- Half of the open ball that guards a 58.5 g toy quadcopter. A second copy, turned over and set round by 36°, closes the ball. It should look like a football.
- Datum: ball centre, z along the pole. The whole ball stays within 180 mm.
- The craft hangs on five legs, 3.8 mm wide, coming from inside every 72°. Each ends in an eye 4.8 mm across and 3.6 mm thick, with a slot of 2.8 × 3.4 mm along the leg. The eyes lie on a 74.8 mm radius, mid-height 11.5 mm below centre, and are held between the two halves.
- Blade tips sweep out to 67.7 mm from the pole axis, 2.5 mm above centre.
- A battery 22 mm wide passes out level under one leg, 20 to 40 mm below centre.
- The ball stands on its end.
- Knocks at up to 2 m/s: 0.12 J.
- 200,000 a year.

The piece must be light, and must fit its own copy. It is injection moulded in PP, which is light and bends before it cracks, and is drawn along the pole with shut-offs in every window. Below the equator the shell leans inward, and in the trays on the five teeth its bare inner face would grip the core by 0.24 mm. So each of these trays has an upright outer face, 78 mm from the pole axis; the eye reaches only 77.2 mm.

The outside radius is 80 mm, so the 1.1 mm shell clears the blade tips by 11 mm. Struts are 2.6 mm wide. The edge follows the cells in a zigzag of five teeth and five notches, so one mould makes both halves.

Each tooth carries a screw boss and two pins; each notch carries a 2.6 mm post and two sockets. Every post takes a 1.2 mm tapping screw, and those of the lower half pass through the legs' eyes. Trays 1.8 mm deep in both halves close on the 3.6 mm eye.

The end ring, 77.5 mm across, is the foot. The struts are a compromise: a 2 m/s knock on one point may bend them for good.

CAD program (CadQuery, mm):

```python
"""Cage half."""

import math
import cadquery as cq

PLAY = 0.1
SCREW_PILOT, SCREW_CLEAR, SCREW_BORE = 0.95, 1.3, 2.8
LEAD_IN = 0.3
BALL_R, BALL_HALF_HEIGHT, SHELL = 80, 70, 1.1
CELLS = 5
SECTOR = 360 / CELLS
OPENING_D = 76.2
STRUT, SEAM_STRUT, CELL_R, WEB_R, STRUT_EDGE_R = 2.6, 2.7, 4, 2, 0.4
PEAK = (41.5, SECTOR / 2)
SHOULDER = (58.3, 13)
FOOT = (81.7, 24.2)
WEB_AT, WEB_TILT = 30.7, 46  # the straight edge of the web under each end ring
HEXAGON_FLAT, PENTAGON_FLAT = 20.2, 20.2  # upright flats, degrees from a cell's middle
SEAM_Z, SEAM_SHIFT, SEAM_R = 11.5, 6.5, 5  # the seam zigzags this far up and down, and this far to each side, with round corners
TRAY_FROM, TRAY_W, TRAY_SPLAY, TRAY_WALL, TRAY_FLOOR, TRAY_R = 72, 19, 0.7, 1.2, 0.9, 1
TRAY_DEPTH = SEAM_STRUT - TRAY_FLOOR
TRAY_TO = 78  # the upright outer face of the trays on the teeth, from the pole axis
SCREW_CIRCLE_R, BOSS_D, BOSS_H = 74.8, 4.8, 1.6
POST_D, PIN_Y, PIN_D, PIN_H = 2.6, 5.7, 1.1, 1.2
PILOT_DEPTH = 3.7
ON_FLOOR = (True, True, False)


def tan(degrees):
    return math.tan(math.radians(degrees))


def turned(*points):
    """A profile of (radius, height) points revolved about z."""
    return cq.Workplane("XZ").polyline(points).close().revolve(360, (0, 0, 0), (0, 1, 0))


def pilot_hole(mouth, bottom, d=SCREW_PILOT):
    """A cored hole with a lead-in at its mouth."""
    lead = math.copysign(LEAD_IN, bottom - mouth)
    return turned((0, mouth), (d / 2 + LEAD_IN / 2, mouth), (d / 2, mouth + lead), (d / 2, bottom), (0, bottom))


def all_round(part, start=0):
    """One copy of the part for each sector."""
    return cq.Workplane("XY").polarArray(0, start, 360, CELLS).eachpoint(lambda loc: part.val().moved(loc))


def trimmed(body, walls):
    """What is left of a body in front of all the walls."""
    for wall in walls:
        body = body.intersect(cq.Workplane(wall).box(6 * BALL_R, 6 * BALL_R, 6 * BALL_R, centered=ON_FLOOR))
    return body


def on_ball(down, around):
    down, around = math.radians(down), math.radians(around)
    return cq.Vector(math.sin(down) * math.cos(around), math.sin(down) * math.sin(around), math.cos(down)) * BALL_R


def strut_side(a, b, margin=STRUT / 2):
    """The side of the strut from a to b that faces the cell on its left."""
    normal = a.cross(b).normalized()
    return cq.Plane(origin=normal * margin, normal=normal)


def meridian_side(around, margin=0):
    return strut_side(on_ball(30, -around), on_ball(90, -around), margin)


def with_mirrored(sides):
    return [*sides, *(cq.Plane(origin=(s.origin.x, -s.origin.y, s.origin.z), normal=(s.zDir.x, -s.zDir.y, s.zDir.z)) for s in sides)]


def seam_side(margin=0):
    """The slanted side of the tooth at +x, where it crosses the equator."""
    crossing = on_ball(90, -SECTOR / 4)
    turn = math.radians(-SECTOR / 4)
    rise = cq.Vector(SEAM_SHIFT * math.sin(turn), -SEAM_SHIFT * math.cos(turn), SEAM_Z)
    return strut_side(crossing + rise, crossing, margin)


def cell_walls():
    """The walls of each kind of window, its middle in degrees from the pole, and its turn from a tooth."""
    peak, shoulder, foot = (on_ball(down, -around) for down, around in (PEAK, SHOULDER, FOOT))
    twin = on_ball(*SHOULDER)
    upper = [cq.Plane(origin=on_ball(WEB_AT, 0), normal=(1, 0, -tan(WEB_TILT))), strut_side(shoulder, twin),
             *with_mirrored([meridian_side(PEAK[1], STRUT / 2), strut_side(peak, shoulder)])]
    lower = [strut_side(twin, shoulder), cq.Plane(origin=(0, 0, SEAM_STRUT - SEAM_Z)),
             *with_mirrored([strut_side(shoulder, foot), meridian_side(HEXAGON_FLAT), seam_side(SEAM_STRUT)])]
    peak, shoulder, foot = (on_ball(down, around - SECTOR / 2) for down, around in (PEAK, SHOULDER, FOOT))
    pentagon = [cq.Plane(origin=(0, 0, SEAM_STRUT + SEAM_Z)),
                *with_mirrored([strut_side(peak, shoulder), meridian_side(PENTAGON_FLAT), strut_side(shoulder, foot)])]
    return (upper, 44, 0), (lower, 78, 0), (pentagon, 63, SECTOR / 2)


def cell(walls, middle, turn):
    """The cutter of one window: a slab across the shell, trimmed by the walls and rounded in the corners."""
    axis = on_ball(middle, 0).normalized()
    slab = cq.Workplane(cq.Plane(axis * (0.88 * BALL_R), (0, 1, 0), axis)).box(BALL_R, BALL_R, 0.14 * BALL_R, centered=ON_FLOOR)
    cutter = trimmed(slab, walls)
    for radius, at_web in ((CELL_R, False), (WEB_R, True)):
        corners = cutter.edges("%LINE").filter(
            lambda e: abs(e.tangentAt(0.5).dot(axis)) > 0.5 and (e.Center().z > 0.8 * e.Center().Length) == at_web)
        if corners.size():
            cutter = corners.fillet(radius)
    return cutter.rotate((0, 0, 0), (0, 0, 1), turn)


def below_seam(reach=1.1 * BALL_R):
    """All that lies under the zigzag seam of one half, out to that radius: five notches, and everything beneath the teeth."""
    notch = cq.Workplane("XY", origin=(0.7 * BALL_R, 0, 0)).box(reach - 0.7 * BALL_R, reach, 2 * SEAM_Z, centered=(False, True, True))
    notch = trimmed(notch, with_mirrored([seam_side()])).mirror("XY")
    below = cq.Workplane("XY", origin=(0, 0, -SEAM_Z)).circle(1.2 * reach).extrude(-BALL_R)
    below = below.union(all_round(notch, SECTOR / 2))
    return (
        below.edges("%LINE")
        .filter(lambda e: abs(e.tangentAt(0.5).z) < 0.01 and abs(e.tangentAt(0.5).dot(e.Center().normalized())) > 0.9)
        .fillet(SEAM_R)
    )


def seam_tray(z):
    """Half a seam block: a shallow tray that opens downward and toward the ball's middle."""
    half, shell = TRAY_W / 2, math.sqrt((BALL_R - SHELL) ** 2 - min(abs(z), abs(z + SEAM_STRUT)) ** 2) + PLAY
    side = half + 2 * TRAY_R
    plan = (
        cq.Sketch()
        .polygon([(TRAY_FROM, -side), (BALL_R, -side), (BALL_R, side), (TRAY_FROM, side), (TRAY_FROM, -side)])
        .circle(shell, mode="s")
        .polygon([(TRAY_FROM, -half), (BALL_R, -half - TRAY_SPLAY), (BALL_R, half + TRAY_SPLAY), (TRAY_FROM, half), (TRAY_FROM, -half)])
        .clean()
        .vertices(cq.selectors.BoxSelector((TRAY_FROM - 1, -half - TRAY_R, -1), (shell - 0.01, half + TRAY_R, 1)))
        .fillet(TRAY_R)
    )
    middle = (SCREW_CIRCLE_R, 0, z)
    hollow = cq.Workplane("XY", origin=middle).box(BALL_R / 4, TRAY_W - 2 * TRAY_WALL, TRAY_DEPTH, centered=ON_FLOOR)
    posts = cq.Workplane("XY", origin=middle).pushPoints([(0, -PIN_Y), (0, PIN_Y)]).circle(POST_D / 2).extrude(TRAY_DEPTH)
    ball = cq.Workplane("XY").sphere(BALL_R - SHELL / 2).rotate((0, 0, 0), (0, 0, 1), 180)
    return (
        cq.Workplane("XY", origin=(0, 0, z))
        .placeSketch(plan)
        .extrude(SEAM_STRUT)
        .cut(hollow)
        .union(posts)
        .intersect(ball)
    )


def tray_wall():
    """The outer wall of a tooth's tray. Its inner face is upright, where the shell's own leans inward and would grip the core."""
    core = cq.Workplane("XY").cylinder(BALL_R, TRAY_TO).rotate((0, 0, 0), (0, 0, 1), 180)
    return (
        cq.Workplane("XY", origin=(TRAY_TO, 0, -SEAM_Z))
        .box(SHELL, TRAY_W - TRAY_WALL, TRAY_DEPTH, centered=ON_FLOOR)
        .cut(core)
    )


def tooth_tray():
    """The tray on a tooth: screw boss above, two locating pins below."""
    top, pin = SEAM_STRUT - SEAM_Z, PIN_D / 2
    boss = cq.Workplane("XY", origin=(SCREW_CIRCLE_R, 0, top)).circle(BOSS_D / 2).extrude(BOSS_H)
    tray = (
        seam_tray(-SEAM_Z)
        .union(tray_wall())
        .union(boss)
        .edges("%CIRCLE")
        .filter(lambda e: abs(e.radius() - BOSS_D / 2) < 1e-6)
        .fillet(LEAD_IN)
        .copyWorkplane(cq.Workplane("XY", origin=(0, 0, top + BOSS_H)))
        .pushPoints([(SCREW_CIRCLE_R, 0)])
        .cboreHole(SCREW_CLEAR, SCREW_BORE, BOSS_H, BOSS_H + SEAM_STRUT)
    )
    locating_pin = turned((0, 0), (0, -PIN_H), (pin - LEAD_IN / 2, -PIN_H), (pin, LEAD_IN - PIN_H), (pin, 0))
    for y in (-PIN_Y, PIN_Y):
        tray = tray.union(locating_pin.translate((SCREW_CIRCLE_R, y, -SEAM_Z)))
    return tray


def notch_tray():
    """The tray in a notch: the post for the screw and two sockets for the pins."""
    tip, post = SEAM_Z - TRAY_DEPTH, POST_D / 2
    screw_post = turned((0, tip), (post - LEAD_IN / 2, tip), (post, tip + LEAD_IN), (post, SEAM_Z + TRAY_DEPTH), (0, SEAM_Z + TRAY_DEPTH))
    tray = (
        seam_tray(SEAM_Z)
        .union(screw_post.translate((SCREW_CIRCLE_R, 0, 0)))
        .cut(pilot_hole(tip, tip + PILOT_DEPTH).translate((SCREW_CIRCLE_R, 0, 0)))
    )
    socket = pilot_hole(SEAM_Z, SEAM_Z + TRAY_DEPTH, PIN_D + 2 * PLAY)
    for y in (-PIN_Y, PIN_Y):
        tray = tray.cut(socket.translate((SCREW_CIRCLE_R, y, 0)))
    return tray.rotate((0, 0, 0), (0, 0, 1), SECTOR / 2)


def make_cage_half():
    band = cq.Workplane("XY", origin=(0, 0, -SEAM_Z - 1)).box(
        3 * BALL_R, 3 * BALL_R, BALL_HALF_HEIGHT + SEAM_Z + 1, centered=ON_FLOOR)
    half = (
        cq.Workplane("XY")
        .sphere(BALL_R)
        .cut(cq.Workplane("XY").sphere(BALL_R - SHELL))
        .intersect(band)
        .cut(cq.Workplane("XY").circle(OPENING_D / 2).extrude(BALL_R))
    )
    for window in cell_walls():
        half = half.cut(all_round(cell(*window)))
    # the outer edges of the windows
    half = (
        half.edges()
        .filter(lambda e: e.positionAt(0.5).Length > BALL_R - 0.01)
        .filter(lambda e: -SEAM_Z < e.positionAt(0.5).z < BALL_HALF_HEIGHT - PLAY and e.BoundingBox().ylen > 1e-3)
        .fillet(STRUT_EDGE_R)
    )
    return half.cut(below_seam()).union(all_round(tooth_tray())).union(all_round(notch_tray()))


result = make_cage_half()
```
